The top of an assembly press has two long beams, side by side. This part joins them and keeps them parallel.

- Beams: hollow sections 100 wide and 200 high, with outside corners of 8 mm radius. Their inner faces are 660 mm apart.
- It must stay within the beams' height and land only on their flat sides.
- A 6 mm floor plate, 290 mm wide, butts against one side, its top 43 mm below the part's top. Upright plates rest on the part's top.
- Load: hand tackle of 100 kg hung from the floor. Take all of it on one part, at mid-span.
- The beams are of weldable steel and stand indoors.
- Four a year.

The load is small: 981 N x 660 / 4 = 162 Nm. What matters more is a broad end that holds the beams square, and a side tall enough for the floor plate.

I use square S235 tube, 100 x 100 x 4, sawn to 660 mm. Its section modulus, with the corners rounded, is about 45,000 mm³, so the tackle causes 3.6 MPa. A flat bar would carry that too, but would twist more easily and give the upright plates a narrow seat. The 100 mm height fits on the flat of the beam's side, below the corner radius, and puts the floor plate near mid-height.

Square saw cuts are all the ends need for fillet welds. Welding both ends shuts the tube, so a 6 mm vent in the underside lets hot air out.

The part in CadQuery (millimetres):

```python
"""Crown tie."""

import cadquery as cq

VENT = 6
WALL = 4
BEAM, BEAM_Y = (2744, 100, 200), 380
TIE = 100

length = 2 * BEAM_Y - BEAM[1]
bore = (
    cq.Workplane("XY")
    .box(TIE - 2 * WALL, length, TIE - 2 * WALL)
    .edges("|Y")
    .fillet(WALL)
)

result = (
    cq.Workplane("XY")
    .box(TIE, length, TIE)
    .edges("|Y")
    .fillet(2 * WALL)
    .cut(bore)
    .copyWorkplane(cq.Workplane("XY", origin=(0, 0, -TIE / 2)))
    .circle(VENT / 2)
    .cutBlind(WALL)
)
```
